Two steel gear discs orbit side by side, 4 mm to opposite sides of the main axis, at 2,000 r/min. Something has to keep their faces from rubbing across the 4 mm gap. It carries no working load, only the light side thrust of the discs.

Outside the gap stand twelve rollers whose inner edges lie on a 150 mm circle round the main axis. Inside it, eight more rollers cross the gap, with their outer edges on a 120 mm circle. Both sets must stay free. The discs have holes that reach 68 mm from the axis on the side to which the disc has swung.

The part runs in EP gear oil, may take up some moisture, and can see about 100 °C. Quantity is 2,000 a year.

A loose flat ring is enough, since the two sets of rollers already bound the space. It needs no fastening and finds its own speed between the discs.

The outside is 148.8 mm, 1.2 mm under the outer rollers' circle. That is 0.8% for the nylon to swell in damp and heat. The bore is 132 mm and stays more than 5 mm from the inner rollers even with the ring pushed to one side. The band reaches 74.4 mm from the axis, so it still bears on solid steel beyond the discs' holes. At 3.9 mm thick it has 0.1 mm of play in the gap.

PA6 with 30% glass slides on steel in oil and holds its shape when hot. Moulding makes the ring in one shot, gated at the rim. Both edges have 1.5° of draft, and 0.5 mm radii on one face.

The part in FreeCAD (millimetres):

```python
"""Disc spacer."""

import math
import FreeCAD as App
import Part
from FreeCAD import Vector

DRAFT = 1.5
DISC_SPACER = (132, 148.8, 3.9)  # it stays loose inside the ring rollers when it is damp and warm


def lean(height, angle=DRAFT):
    """What draft takes off a diameter over this height."""
    return 2 * height * math.tan(math.radians(angle))


bore, outside, t = DISC_SPACER
spacer = Part.makeCone(outside / 2, (outside - lean(t)) / 2, t)
spacer = spacer.cut(Part.makeCone(bore / 2, (bore + lean(t)) / 2, t))
top_edges = [e for e in spacer.Edges if abs(e.CenterOfMass.z - t) < 1e-4]
spacer = spacer.makeFillet(0.5, top_edges)

result = spacer
Part.show(result)
```
